A disconnector drum turns in an opening between the busbar and breaker rooms of a 12 kV panel. Design the strip that keeps one long side of that opening shut at every angle. Each drum takes two.

Datum: drum axis, middle of its length, switch closed.

- Two stainless end discs, 122 mm across and 7 mm thick, carry the strip. Their outer faces are 601 mm apart.
- A plate between the discs reaches 60.6 mm from the axis.
- The fixed frame's long edge lies 67.1 mm from the axis, 26.6° above horizontal. Its sides stand 305 mm either way from the middle.
- The drum turns 64.5°, upward on this side.

Nothing may touch, and no gap may exceed 5 mm. Three conductors of 630 A AC each pass through the drum. Indoors, up to 40 °C. We need 800 a year.

The strip must move with the drum and still face the frame's edge after 64.5° of turn. Seen from the drum, that edge travels from 26.6° above horizontal to 37.9° below. The strip therefore covers 30° above to 42° below, which leaves 3 to 4° over at each end.

It is 2 mm sheet, laser-cut and rolled across its whole width to an inside radius of 61 mm, so it lies on the rims of both discs and is welded there. The outside radius of 63 mm leaves 67.1 - 63 = 4.1 mm to the frame's edge. At 601 mm long it ends flush with the discs, 305 - 300.5 = 4.5 mm from each side of the frame.

The material is stainless 304. Mild steel this close to three AC conductors would draw in their field and heat up. Stainless also welds directly to the discs. The strip carries only its own weight, so it needs no ribs or folds.

The model, in OpenSCAD:

```openscad
// Rotor shroud. A rolled strip along each edge of the carrier keeps the busbar room shut to IP2X while the rotor turns.

$fn = 360;

SHEET = 2;
SWITCH_HALF = 305;
DRUM_R = 61;
SHROUD_ARC = [-42, 30];

BUSH_FLANGE = 4;
CARRIER_HALF = SWITCH_HALF - BUSH_FLANGE - 0.5;

function polar(radius, angle) = radius * [cos(angle), sin(angle)];

module arc_strip(inner, outer, start, end) {
    step = 360 / $fn;
    polygon([
        for (a = [start : step : end]) polar(outer, a),
        for (a = [end : -step : start]) polar(inner, a)
    ]);
}

rotate([90, 0, 90])
    linear_extrude(height = 2 * CARRIER_HALF, center = true)
        arc_strip(DRUM_R, DRUM_R + SHEET, SHROUD_ARC[0], SHROUD_ARC[1]);
```
